Design the watertight body of the middle float of a three-float pond raft, 25 a year. Measured from its stern face, a nose socket of 250.4 mm bore has its mouth at 2,427 mm and takes 50 mm of the body; at the stern a closure with a 240 mm spigot, 5 mm long, enters it and is welded round the outside. Three M8 studs stand up through the crown on the centreline, at 57, 187 and 1,827 mm, each on a backing plate inside. Round bulkheads, cut to suit, are pushed in from both ends. The body must carry 53 kg, its own weight included, when no more than half immersed, and the same load ashore, resting on its two ends. It lives in fresh water and sun, and no mould may be bought for it.

A socket of 250.4 mm and a round spigot point to stock 250 mm PVC pressure pipe. It cements and welds, needs no mould, and its open bore lets bulkheads and backing plates in from the ends.

The pipe is sawn to 2,477 mm, which fills the 50 mm socket. Outside the socket it displaces 0.0491 m² × 2.427 m = 119 litres, so half immersed it carries 59 kg against the 53 asked. The pipe itself is 10 kg of either figure, which leaves 49 kg for all else against the 43 needed.

The wall is 3.9 mm. Ashore, 53 kg spread between the ends bends it with about 160 N m. The section modulus is some 183,000 mm³, so the stress stays under 1 MPa.

The only machining is three 9 mm holes for the M8 studs, through the top wall alone. The bottom stays whole, and every hole lies above the water, where the backing plate can be bedded in sealant.

The part in CadQuery (millimetres):

```python
"""Centre float. x runs aft along the pipe's axis, with the stern face at x = 1007; z points up."""

import cadquery as cq

CLEAR = {3: 3.4, 4: 4.5, 5: 5.5, 6: 6.6, 8: 9}  # ISO 273, medium
FLOAT_D = 250
FLOAT_WALL = 3.9  # IS 4985 class 1 pressure pipe, 3.6 to 4.2
FLOAT_R = FLOAT_D / 2
CENTRE_X = (-1420, 1007)
NOSE_LAP = 50
BAR_X = 820
BOOM_STUD_X = 950
SIDE_FLOAT_HOLES = [(x, 0) for x in (-BAR_X, BAR_X)]
CENTRE_FLOAT_HOLES = SIDE_FLOAT_HOLES + [(BOOM_STUD_X, 0)]


def round_tube(d, wall, x0, x1):
    return cq.Workplane("YZ").workplane(offset=x0).circle(d / 2).circle(d / 2 - wall).extrude(x1 - x0)


holes = (
    cq.Workplane("XY")
    .workplane(offset=FLOAT_R)
    .pushPoints(CENTRE_FLOAT_HOLES)
    .circle(CLEAR[8] / 2)
    .extrude(-(FLOAT_WALL + 1))
)
pipe = round_tube(FLOAT_D, FLOAT_WALL, CENTRE_X[0] - NOSE_LAP, CENTRE_X[1]).cut(holes)

result = pipe
```
